Please design the flat carrier that takes a solar laminate through our flash machine and brings out its loose layers and splinters afterwards. Laminates measure up to 2,000 x 1,050 x 6 mm and weigh up to 35 kg.

The datum is the top of the rollers. These are 60 mm in diameter and 235 mm apart, with one gap of 343 mm at each lock. Flanges on the rollers, 1,064 mm apart and 12 mm high, guide the carrier. Mirrors above leave 19 mm free over the rollers. The chamber is 2,420 mm long inside, and the carrier shifts 104 mm either way from its middle. Inductive switches look up from 5 to 8 mm below and respond to any metal within 12 mm.

People lift it when empty. Two a year.

The switches call for metal and the lifting for low weight. In 2 mm aluminium 5052 the tray weighs about 12 kg; steel would make it nearly 35. It is laser-cut and folded up on four sides, with open corners, so it needs no tool and no weld.

Outside it measures 2,010 x 1,060 x 14 mm. That gives 2 mm of play to each guide flange, 5 mm under the mirrors, and about 100 mm to the chamber's ends at the furthest stop. Between the bends the floor is flat over 2,001 x 1,051 mm, so the largest laminate lies down fully.

The sides keep splinters in and stiffen the floor, but each open corner of the folded sheet has a hole about 5 mm wide, through which small splinters would fall. All four corners are therefore filled with silicone sealant, flush outside and below, which cures before the tray is used. It is clear, as a dark one could scorch under the flashes. Inside, it lies level with the floor and rises only between the ends of the sides, so the largest laminate still lies flat. Reaching over the 343 mm gap, the loaded front end sags by a few millimetres. Its rounded lower edge, with a radius of 4.5 mm, should climb onto the next roller; this is to be tested.

CAD program (build123d, mm):

```python
"""Carrier tray."""

from build123d import *

BEND_R = {1.5: 1.5, 2: 2.5, 3: 4, 4: 5, 6: 8}  # inside radius for each sheet thickness
TRAY, TRAY_T = (2010, 1060, 14), 2  # takes laminates up to 2000 x 1050


def folded(plane, t, *line):
    """The section of a folded sheet, from the corners of its middle line."""
    line = [Vector(point) for point in line]
    normals = [Vector(0, 0, 1).cross((b - a).normalized()) for a, b in zip(line, line[1:])]
    pairs = list(zip(normals[:1] + normals, normals + normals[-1:]))
    mitres = [(a + b) * (t / 2 / (1 + a.dot(b))) for a, b in pairs]
    with BuildSketch(plane) as section:
        Polygon(*(p - m for p, m in zip(line, mitres)), *[p + m for p, m in zip(line, mitres)][::-1], align=None)
        for point, mitre, (a, b) in list(zip(line, mitres, pairs))[1:-1]:
            inward = mitre if a.cross(b).Z > 0 else -mitre
            fillet(section.vertices().sort_by_distance(point + inward)[0], BEND_R[t])
            fillet(section.vertices().sort_by_distance(point - inward)[0], BEND_R[t] + t)
    return section.sketch


def tray(plane, length, width, height, t):
    """Folds a tray that stands on the plane, with open corners."""
    corner = t + BEND_R[t] + 1
    for across, span, reach in ((plane.x_dir, length, width), (plane.y_dir, width, length)):
        cut, edge = Plane(plane.origin, across, across.cross(plane.z_dir)), (span - t) / 2
        extrude(folded(cut, t, (-edge, height), (-edge, t / 2), (edge, t / 2), (edge, height)), reach / 2 - corner, both=True)


with BuildPart() as carrier:  # the clear silicone sealant that fills its open corners is left undrawn
    tray(Plane.XY, *TRAY, TRAY_T)

result = carrier.part
```
